- Closes the top of a wiring trough that runs across the front of a switchgear cabinet.
- Datum: x from the cabinet's middle, y rearward from the frame's face, z from the floor.
- Trough: outside x ±397.5 and y −22.5 to 417.5; its rim is at z 2296.
- Four pillars with M6 threads stand in it at x ±300, y 25 and 360. Their tops are at z 2298.
- The next cabinet stands at x 400. The row's top line is z 2300.
- Wires enter the trough's right side through a grommet that reaches up to z 2255 and must stay free.
- No 1 mm wire may get in. The lid comes off for wiring work.
- Indoors, in view from the front. Yearly need: 600.

Pillar tops at 2298 and a row line at 2300 leave exactly 2 mm, so the lid is 2 mm cold-rolled steel lying on the pillars. It is laser cut, folded, welded at its corners and powder coated.

To keep a wire out, it laps over the trough instead of lying on its rim. Outside it measures 799 x 445 mm. Its flanges pass the trough's walls with 0.5 mm at front and rear, and at the sides only once the trough is narrowed to 794 mm. They are 25 mm deep and end at z 2275, which laps the rim by 21 mm and stays 20 mm above the grommet.

A lid of 800 mm would leave no room to the next cabinet at x 400: a coat of about 0.08 mm on each side makes it 800.16 mm wide, before any folding error. At 799 mm it is 799.16 mm wide when coated, and 0.42 mm is left on each side for that error. Its side flanges then stand at x ±397.5 inside, and would not pass a trough of the same width. The trough's designer is asked to bring its walls in to x ±397, which gives the 0.5 mm between them.

Below the bends the corners are closed by the fold itself: the side flanges run through to the corner and the end flanges stop 0.5 mm short of them. Where two bends meet, folding leaves a notch of 4 x 4 mm, and a 1 mm wire would pass through it over the trough's rim. All four notches are welded shut against a copper bar, which keeps the weld clear of that rim, and ground flush before coating. Four 6.6 mm holes match the pillars, so the lid lifts off after four screws.

The part in OpenSCAD (millimetres):

```openscad
// Header lid, drawn upside down: its top face lies on z = 0 (z 2300 in the cabinet) and its flanges rise from there.
// Its front edge is y = 0 (y -25 in the cabinet).

$fn = 96;

BOTH = [-1, 1];
CLEAR_6 = 6.6;  // clearance hole for M6
WIDTH = 799;  // leaves 0.5 on each side for coat and folding error
T = 2;
HALF = WIDTH / 2;
LV_Y = 420;
LID_DEPTH = 25;
DOOR_DEPTH = 25;
PILLARS = [for (s = BOTH, y = [25, 360]) [s * 300, y]];
eps = 0.1;

function arc(centre, r, from, to, steps = $fn / 4) =
    [for (i = [0 : steps])
        let (a = from + (to - from) * i / steps)
        centre + r * [cos(a), sin(a)]];

// The section of a bent flange. Its outer face stands on x = 0, the sheet lies on y = 0.
module bent(height, t, radius) {
    bend = t + radius;
    polygon(concat(
        [[-3 * t, 0]],
        arc([-bend, bend], bend, -90, 0),
        [[0, height], [-t, height]],
        arc([-bend, bend], radius, 0, -90),
        [[-3 * t, t]]
    ));
}

module block(x0, x1, y0, y1, z0, z1) {
    translate([min(x0, x1), min(y0, y1), min(z0, z1)])
        cube([abs(x1 - x0), abs(y1 - y0), abs(z1 - z0)]);
}

// Turns up a flange, centred on the origin, with x pointing outward.
module fold(height, span, t, radius) {
    rotate([90, 0, 0])
        linear_extrude(height = span, center = true)
            bent(height, t, radius);
}

// A sheet on z = 0, x within half, y from 0 to length, with four whole flanges toward +z that overlap at the corners.
// The notches where two bends meet are welded shut.
module tray(half, length, t, depth) {
    radius = t;
    bend = t + radius;

    block(-half + bend, half - bend, bend, length - bend, 0, t);

    module sides(span) {
        for (s = BOTH)
            translate([s * half, length / 2, 0])
                rotate([0, 0, 90 - 90 * s])
                    fold(depth, span, t, radius);
    }

    module ends(span) {
        for (end = [[0, -90], [length, 90]])
            translate([0, end[0], 0])
                rotate([0, 0, end[1]])
                    fold(depth, span, t, radius);
    }

    sides(length - 2 * bend);
    ends(2 * (half - bend));

    for (s = BOTH, end = [[0, 1], [length, -1]]) {
        y = end[0];
        way = end[1];
        block(s * half, s * (half - t), y, y + way * (bend + eps), bend, depth);
        block(s * (half - t - 0.5), s * (half - bend - eps), y, y + way * t, bend, depth);

        // The weld in the notch, ground flush: both bends run on until they meet.
        intersection() {
            block(s * half, s * (half - bend - eps), y, y + way * (bend + eps), 0, bend + eps);
            hull() sides(length);
            hull() ends(2 * half);
            union() {
                sides(length);
                ends(2 * half);
            }
        }
    }
}

difference() {
    tray(HALF, LV_Y + DOOR_DEPTH, T, LID_DEPTH);

    for (at = PILLARS)
        translate([at[0], at[1] + DOOR_DEPTH, -eps])
            cylinder(d = CLEAR_6, h = T + 2 * eps);
}
```
